Under each roller of a small slide carriage, an M4 countersunk screw (90 degrees, head 8.96 mm wide and 2.48 high) clamps the bearing's inner ring from below, and this piece carries its force to the ring. The ring's bore is 8 mm with a 0.3 mm chamfer, and its face ends at 12.9 mm; beyond that lie the shield and the turning outer ring, which must stay free. The axle in the bore stops 1.68 mm above the ring's lower face. That face runs 4.5 mm above the machine's surface, and at least 2 mm must stay open under everything. The screw is tightened to 2 N m, about 2.5 kN. Dry halls; 4,000 a year.

Only 4.5 − 2 = 2.5 mm is available below the ring, so the screw's head has to sink into the washer. At 1.5 mm thick the washer leaves 3 mm open. The head lies 0.1 mm below its face, and its tip rises 1.08 mm into the ring's bore, still 0.6 short of the axle.

The outside is 12 mm, which stays on the inner ring. From the chamfer at 8.6 mm outward it bears on about 55 mm², so 2,500/55 = 45 MPa. A stock M4 washer, 9 mm wide, would have almost no land there.

The countersink opens to 9.16 mm and runs down to a 6.6 mm bore. The cone centres the washer on the screw, so the bore needs no close fit. It is countersunk and parted from C45 bar, ground flat and blackened.

CAD program (OpenSCAD, mm):

```openscad
// Medium axle washer, drawn upside down: z = 0 bears on the bearing's inner ring, and the countersink opens upward.

$fn = 96;

SUNK_HEAD = 8.96;  // ISO 10642, M4: diameter
// with the screw's head sunk in it, the medium carriage runs 3 above the rail's foot
bore = 6.6;
outside = 12;
thickness = 1.5;
SUNK_BELOW = 0.1;  // the head under the washer's face
eps = 0.01;

sink_radius = SUNK_HEAD / 2 + SUNK_BELOW;

// 90 degree countersink: the cone is as deep as its radius
module counter_sink_hole() {
    translate([0, 0, -eps])
        cylinder(h = thickness + 2 * eps, d = bore);
    translate([0, 0, thickness - sink_radius])
        cylinder(h = sink_radius + eps, r1 = 0, r2 = sink_radius + eps);
}

difference() {
    cylinder(h = thickness, d = outside);
    counter_sink_hole();
}
```
